- Upright plate carrying a live 1.2 mm welding-wire drive; it must insulate the drive from an earthed deck.
- Datum: drive-roll axis on the roll-side face; x along the wire, z up.
- Motor behind: 10 mm shaft, three M4 on a 46 mm circle, first at 54°.
- Roll-side threads: M6 pivots at (−30, 26) and (−91, 32); M4 at (−79, −28), (−47, −28); M5 at (−80, −66.5). A 4 mm stop pin stands at (−81, 38).
- Outlet block, screwed from behind: M6 at (39, 25), (53, 25), (53, 5).
- Deck at z = −105, M5 screws from below at x = −185, −145, −5, 65. A 3 mm case floor lies under the first two. From x = −129 it climbs forward at 18°, with a slot that lets the plate down to the deck.
- Hood on top, rising 3.4° forward from z = 35 at x = −196; M4 at x = −196, −151, −101, 49.
- The first pivot takes 336 N; motor torque peaks at 6 N m.
- 1,500 a year.

A metal plate would need an insulator under every screw. Phenolic laminate insulates and carries the drive in one piece. It comes as flat sheet, so I rout the outline and then drill and tap.

At 10 mm thick the plate gives an M6 pivot 1.7 diameters of thread. The shaft hole is 16 mm, leaving 3 mm round the shaft.

Two feet reach the deck, with an open slope between them. The rear foot is 3 mm shorter to stand on the case floor. The top edge follows the hood's 3.4° rise. A rounded window opens the rear half.

The deck and hood screws enter the plate's edge. An M5 there has only 2.5 mm of laminate on each side and could split the layers. The foot threads are therefore 20 and 23 mm deep, so they hold without hard tightening. This remains the plate's weak spot.

The part in CadQuery (millimetres):

```python
"""Feed plate, drawn lying flat: x along the wire, y up, z toward the rolls. The drive roll's axis is at (-55, 311), and the roll-side face at z = 10."""

import math
import cadquery as cq

PITCH = {3: 0.5, 4: 0.7, 5: 0.8, 6: 1, 8: 1.25, 10: 1.5, 12: 1.75, 16: 2, 20: 1.5, 25: 1.5, 32: 1.5}
CLEAR = {3: 3.4, 4: 4.5, 5: 5.5, 6: 6.6, 8: 9, 10: 11, 12: 13.5, 16: 18}  # ISO 273
BEARINGS = {"608": (8, 22, 7, 12.5)}  # bore, outside, width, inner ring
DECK_Z = 191
DECK_THICK = 15
DECK_TOP = DECK_Z + DECK_THICK
FEEDER_TILT = 3.4
FEEDER_RIM = (-323, 297)
FEEDER_WALL = 3
HOOD_HEIGHT = 48
SPINE_THICK = 10
WIRE_Z = 326
ROLL_X, ROLL_D, PIVOT_X, SPRING_X = -55, 30, -85, -120


def polar(r, angle, at=(0, 0)):
    return at[0] + r * math.cos(math.radians(angle)), at[1] + r * math.sin(math.radians(angle))


def ring(d, count, start=0, at=(0, 0)):
    return [polar(d / 2, start + 360 * i / count, at) for i in range(count)]


def clip_reach(d):
    """A P-clip: from its screw to the bundle's middle, and that middle above the face."""
    return d / 2 + 8, d / 2 + 2


SPINE_SCREWS = (-240, -200, -60, 10)
HOOD_SCREWS = (75, 120, 170, 320)
ROLL_AT = (ROLL_X, WIRE_Z - ROLL_D / 2)
IDLER_Z = WIRE_Z + BEARINGS["608"][1] / 2
FEED_MOTOR_CIRCLE = (46, 3, 54)  # diameter, count, first angle
FEED_MOTOR_SCREWS = ring(*FEED_MOTOR_CIRCLE, ROLL_AT)
OUTLET_SCREWS = [(-16, WIRE_Z + 10), (-2, WIRE_Z + 10), (-2, WIRE_Z - 10)]
SPRING_SEAT = 289
SEAT_SCREWS = [(SPRING_X + x, SPRING_SEAT - 6) for x in (-14, 18)]
RELEASE_AT = (-146, 343)
RELEASE_PIN = polar(12, 30.5, RELEASE_AT)
WELD_CLIP, WELD_CLIP_AT = 15, (-135, 260)


def on_rim(x, z):
    """A point given from the case's rim, in the plate's x and y."""
    return polar(z, FEEDER_TILT + 90, polar(x, FEEDER_TILT, FEEDER_RIM))


def tapped(body, face, points, d, depth):
    """Blind tapped holes down from a workplane, with the core drilled two pitches deeper."""
    return (
        body.copyWorkplane(face)
        .pushPoints(points)
        .cboreHole(d - PITCH[d], d, depth, depth + 2 * PITCH[d])
    )


FEED_PLATE_OUTLINE = [
    (-252, DECK_TOP + FEEDER_WALL), (-188, DECK_TOP + FEEDER_WALL), (-188, 216), (-82, 252), (-82, DECK_TOP), (18.5, DECK_TOP), (18.5, on_rim(345, HOOD_HEIGHT - FEEDER_WALL)[1] - 8),
    on_rim(338, HOOD_HEIGHT - FEEDER_WALL), on_rim(66, HOOD_HEIGHT - FEEDER_WALL)]

plate = (
    cq.Workplane("XY")
    .polyline(FEED_PLATE_OUTLINE)
    .close()
    .extrude(SPINE_THICK)
    .edges("|Z")
    .edges(cq.selectors.BoxSelector((-190, 214, -1), (-80, 254, SPINE_THICK + 1)))
    .fillet(5)
)

# window
window = (
    cq.Workplane("XY")
    .polyline([(-232, 238), (-154, 258), (-154, 320), (-232, 320)])
    .close()
    .extrude(SPINE_THICK)
    .edges("|Z")
    .fillet(10)
)
plate = plate.cut(window)

# holes through the plate
plate = (
    plate.copyWorkplane(cq.Workplane("XY", origin=(0, 0, SPINE_THICK)))
    .pushPoints([ROLL_AT]).hole(16)  # shaft hole
    .pushPoints(FEED_MOTOR_SCREWS).hole(CLEAR[4])  # motor screws
    .pushPoints([(PIVOT_X, IDLER_Z), RELEASE_AT]).hole(6)  # pivots
    .pushPoints([RELEASE_PIN]).hole(4)  # stop pin
    .pushPoints(OUTLET_SCREWS).hole(CLEAR[6])  # outlet
    .pushPoints([polar(clip_reach(WELD_CLIP)[0], -90, WELD_CLIP_AT)]).hole(5)  # clip
    .pushPoints(SEAT_SCREWS).hole(4)  # spring seat
)

# foot screws
feeder_foot = cq.Workplane("XZ", origin=(0, DECK_TOP + FEEDER_WALL, SPINE_THICK / 2))
deck_foot = cq.Workplane("XZ", origin=(0, DECK_TOP, SPINE_THICK / 2))
plate = tapped(plate, feeder_foot, [(x, 0) for x in SPINE_SCREWS[:2]], 5, 20)
plate = tapped(plate, deck_foot, [(x, 0) for x in SPINE_SCREWS[2:]], 5, 23)

# hood screws
hood_edge = cq.Workplane(cq.Plane(
    origin=(*on_rim(0, HOOD_HEIGHT - FEEDER_WALL), SPINE_THICK / 2),
    xDir=(*polar(1, FEEDER_TILT), 0),
    normal=(*polar(1, FEEDER_TILT + 90), 0),
))
plate = tapped(plate, hood_edge, [(x, 0) for x in HOOD_SCREWS], 4, 15)

result = plate
```
